We need the fixed half of a drone's arm hinge, 320 a year. Datum: the pivot axis, level and across the arm; x outboard, z up.

- It sits between two frame plates, at z = -5 and z = 15, with M3 clearance holes at x = -48 and -34, y = ±10.5.
- The arm's knuckle, 14 wide, turns on two 5 mm pins, one from each side; wires run inboard between them. Each pin's flange takes an M2 screw 4.7 from the axis, inboard and 35 degrees below level.
- A latch pawl, 14 wide, turns on a 5 mm pin at x = -17. Its tail, reaching to x = -27.5, needs a rest at z = -2. Its spring, 4 across, lies at z = -6 from x = -33.5 to -21.5.
- Folded down, the knuckle needs a stop: an upright face at x = 4, from z = 9.5 to 15.
- A cover leaves 22 of width at the outer end, and 30 from x = -30 inboard.

Loads: 12 N m upward from landings; 21 N m downward from a hand, which puts 1.9 kN on the pawl's pin. Outdoor use.

Two aligned pin axes must keep their distance under 1.9 kN, so the fork is one piece of 7075-T6, milled from above and below and anodised. The pin holes are reamed in line at 5.03 and placed within 0.03, because the latch's play depends on them.

The body is 20 high and fills the space between the plates. Its rear is 28 wide, which puts the M3 threads, 8 deep from each face, in solid walls beside the wire way. Toward the tip it narrows to 21 to pass under the cover. The slot of 14.2 gives knuckle and pawl 0.1 a side and leaves cheeks of 3.4. Bearing at the pawl's pin is 1,900 / (2 x 3.4 x 5) = 56 MPa.

A bridge over the tip joins the cheeks and is the folded arm's stop. Small reliefs at its ends keep the stop face flat from cheek to cheek. The floor is 3 thick and carries the pawl's tail; a shallow groove under it clears the spring.

The model, in CadQuery:

```python
"""Root fork."""

import math
import cadquery as cq

FORK_W, FORK_GAP, FORK_LOW, FORK_TOP, FORK_BACK, FORK_TIP = 21, 14.2, -5, 15, -53, 8
FORK_EARS, FORK_EAR_END, FORK_FLOOR, FORK_WINDOW, FORK_CORNER, FORK_THREAD = 28, -30.5, -2, -24.5, 3.2, 8
FORK_SCREWS = [(x, y) for x in (-48, -34) for y in (-10.5, 10.5)]
FORK_TAPPED = ((FORK_LOW, FORK_LOW + FORK_THREAD), (FORK_TOP, FORK_TOP - FORK_THREAD))
BRIDGE_X, BRIDGE_Z, BRIDGE_RELIEF = 4, 9.5, (2.6, 6)  # the bridge over the fork's tip stops the folded arm
PIN_HOLE = 5.03
PIVOT_SCREW_R = 4.7
PIVOT_SCREW_DOWN = 35
PIVOT_SCREW = (-PIVOT_SCREW_R * math.cos(math.radians(PIVOT_SCREW_DOWN)), -PIVOT_SCREW_R * math.sin(math.radians(PIVOT_SCREW_DOWN)))
PAWL_X = -17
PAWL_HUB = 4.5
PAWL_BACK = PAWL_X - PAWL_HUB
SPRING_SLOT_W = 5
SPRING_ROOM = 1.4
LATCH_SPRING_L = 12
SPRING_SEAT = PAWL_BACK - LATCH_SPRING_L


def rounds(points, d, z):
    """Upright holes (or bosses) from z[0] to z[1] at the given places."""
    return cq.Workplane("XY", origin=(0, 0, z[0])).pushPoints(points).circle(d / 2).extrude(z[1] - z[0])


def cross_holes(points, d):
    """Holes across both cheeks at the given (x, z) places."""
    return cq.Workplane("XZ").pushPoints(points).circle(d / 2).extrude(FORK_EARS / 2, both=True)


side = [(FORK_BACK, FORK_EARS / 2), (FORK_EAR_END, FORK_EARS / 2), (FORK_EAR_END + (FORK_EARS - FORK_W) / 2, FORK_W / 2), (FORK_TIP, FORK_W / 2)]
fork = (
    cq.Workplane("XY", origin=(0, 0, FORK_LOW))
    .polyline([(x, -y) for x, y in side] + side[::-1])
    .close()
    .extrude(FORK_TOP - FORK_LOW)
)
fork = fork.edges("|Z").filter(lambda e: abs(e.Center().x - side[2][0]) < 0.01).fillet(6)
fork = fork.edges("|Z and (<X or >X)").fillet(2)

wire_way = cq.Workplane("XY", origin=(FORK_BACK, 0, FORK_FLOOR)).box(
    BRIDGE_X - FORK_BACK, FORK_GAP, FORK_TOP - FORK_FLOOR, centered=(False, True, False)
)
window = (  # for knuckle and pawl; it runs out at the fork's tip
    cq.Workplane("XY", origin=(FORK_WINDOW, 0, FORK_LOW))
    .box(FORK_TIP - FORK_WINDOW + 10, FORK_GAP, BRIDGE_Z - FORK_LOW, centered=(False, True, False))
    .edges("|Z")
    .fillet(FORK_CORNER)
)
reliefs = (  # reliefs, so that the bridge's face is flat from cheek to cheek
    cq.Workplane("XY", origin=(BRIDGE_X - BRIDGE_RELIEF[0] / 2, 0, FORK_TOP))
    .slot2D(FORK_GAP + BRIDGE_RELIEF[0], BRIDGE_RELIEF[0], 90)
    .extrude(-BRIDGE_RELIEF[1])
)
spring_room = (  # room for the spring
    cq.Workplane("XY", origin=(SPRING_SEAT + LATCH_SPRING_L / 2, 0, FORK_LOW))
    .slot2D(LATCH_SPRING_L + SPRING_SLOT_W, SPRING_SLOT_W)
    .extrude(SPRING_ROOM)
)
fork = fork.cut(wire_way).cut(window).cut(reliefs).cut(spring_room)

fork = fork.cut(rounds(FORK_SCREWS, 2.5, (FORK_LOW, FORK_TOP)))
for z in FORK_TAPPED:
    fork = fork.cut(rounds(FORK_SCREWS, 3, sorted(z)))  # M3
fork = fork.cut(cross_holes([(0, 0), (PAWL_X, 0)], PIN_HOLE))
fork = fork.cut(cross_holes([PIVOT_SCREW], 2))  # M2 in each cheek

result = fork
```
